One bracket shape has to serve two safety scanners, each 80 x 80 x 95 mm and 0.5 kg. The first hangs under the nose of an 80 mm tube with M6 threads 40 mm apart, 28 mm from the tube's end; the scanner must stand clear in front of that end to see round it. The second stands on top of a 40 mm wide rail with M6 slot nuts. Both scanners stay upright. Their backs have M5 threads 60 x 20 mm apart, centred 48 mm below the top and 33 mm below the beam, with an M12 plug 24 mm to the left, seen from behind, and 33 mm below the middle of these. The lower scanner's beam must leave about 95 mm above the floor, 25 mm below the tube. A shoe may push with 200 N. The need is 100 a year.

An angle that works both ways up saves a second part. I laser cut it from 4 mm S235, fold it once and powder coat it.

The flange is 50 mm long and takes the two M6 screws. The web stands with its outer face 38 mm from them, so the scanner's back is 10 mm in front of the tube's end. Both legs are 80 mm wide, like the scanner.

The four M5 holes are centred 58 mm from the flange, which puts the hanging scanner's beam at its height. The web ends at 78 mm, and the plug stays free below it. Turned over, the scanner still stands upright, so its plug now points at the web near the fold. An 18 mm hole lets it through.

A 200 N kick at the hanging scanner's lower end, 105 mm below the tube, gives 21,000 N mm. Divided by 80 x 4² / 6 = 213 mm³, that is 99 N/mm², less than half of the yield stress.

The model, in build123d:

```python
"""Scanner bracket. It hangs under a beam, or stands on one with the plug through its web; the scanner stands on its +y side."""

from collections import namedtuple
from itertools import pairwise
from build123d import *

CLEARANCE = {3: 3.4, 4: 4.5, 5: 5.5, 6: 6.6, 8: 9}
COUNTERBORE = {4: 8, 5: 10, 6: 11, 8: 15}
SUNK_HEAD = 2.24  # ISO 10642, in diameters
Y = Vector(0, 1, 0)
Z = Vector(0, 0, 1)
SIDES = (-1, 1)
SCANNER = (80, 80, 95)
SCANNER_BOLTS = (60, 20)
SCANNER_BOLT_Z = -58
SCANNER_BRACKET, SCANNER_BRACKET_T, SCANNER_REACH, SCANNER_SCREWS = (50, 78), 4, 38, 40  # its legs; from its two screws to the scanner's back
SCANNER_PLUG, SCANNER_PLUG_HOLE = (24, 33), 18  # its M12 plug, beside and below the middle of its four screws
Bore = namedtuple("Bore", "at along d depth thread pitch head head_depth sink through ream", defaults=(0, 0, 0, 0, 0, True, False))


def plain(at, along, d, depth, **more):
    return Bore(Vector(at), Vector(along), d, depth, **more)


def clear(at, along, screw, depth, head_depth=0, sunk=False):
    """A screw's clearance hole, counterbored or countersunk."""
    return plain(at, along, CLEARANCE[screw], depth, head=COUNTERBORE[screw] if head_depth else 0, head_depth=head_depth,
                 sink=round(SUNK_HEAD * screw, 2) * sunk)


def core_d(hole):
    return round(hole.d - hole.pitch + 0.01, 1) if hole.thread else hole.d


def drill(holes):
    """Cuts holes into the part that is being built."""
    tools = []
    for h in holes:
        r, start = (h.d if h.through else core_d(h)) / 2, -1
        if h.sink:
            side = [(h.sink / 2, start), (h.sink / 2, 0), (r, h.sink / 2 - r)]
        elif h.head:
            side = [(h.head / 2, start), (h.head / 2, h.head_depth), (r, h.head_depth)]
        elif h.thread and not h.through:
            side = [(h.d / 2, start), (h.d / 2, h.thread), (r, h.thread)]
        else:
            side = [(r, start)]
        end = h.depth + h.through
        outline = Wire.make_polygon([(x, 0, z) for x, z in [(0, start), *side, (r, end), (0, end)]])
        tools.append(Plane(h.at, z_dir=h.along) * Solid.revolve(Face(outline), 360, Axis.Z))
    add(tools, mode=Mode.SUBTRACT)


def corners(length, width):
    return [(a * length / 2, b * width / 2) for a in SIDES for b in SIDES]


def folded(points, t, plane=Plane.YZ):
    """The section of a sheet that is folded square along this middle line, with inside radii of one thickness."""
    line = [Vector(at) for at in points]
    lefts = [Z.cross(b - a).normalized() * t / 2 for a, b in pairwise(line)]
    shifts = [lefts[0], *[a + b for a, b in pairwise(lefts)], lefts[-1]]
    inward = [(a + b) * (1 if a.cross(b).Z > 0 else -1) for a, b in pairwise(lefts)]
    with BuildSketch(plane) as sketch:
        Polygon(*[at + shift * side for side in SIDES for at, shift in list(zip(line, shifts))[::-side]], align=None)
        for side, radius in ((1, t), (-1, 2 * t)):
            fillet([sketch.vertices().sort_by_distance(at + shift * side)[0] for at, shift in zip(line[1:], inward)], radius)
    return sketch.sketch


SCANNER_HOLES = [clear((x, SCANNER_REACH - SCANNER_BRACKET_T, SCANNER_BOLT_Z + z), Y, 5, SCANNER_BRACKET_T) for x, z in corners(*SCANNER_BOLTS)]
SCANNER_BRACKET_HOLES = [clear((s * SCANNER_SCREWS / 2, 0, -SCANNER_BRACKET_T), Z, 6, SCANNER_BRACKET_T) for s in SIDES]

t, (flange, web), (x, z) = SCANNER_BRACKET_T, SCANNER_BRACKET, SCANNER_PLUG
with BuildPart() as bracket:
    extrude(folded([(SCANNER_REACH - flange, -t / 2), (SCANNER_REACH - t / 2, -t / 2), (SCANNER_REACH - t / 2, -web)], t), SCANNER[0] / 2, both=True)
    drill(SCANNER_HOLES + SCANNER_BRACKET_HOLES + [plain((x, SCANNER_REACH - t, SCANNER_BOLT_Z + z), Y, SCANNER_PLUG_HOLE, t)])

result = bracket.part
```
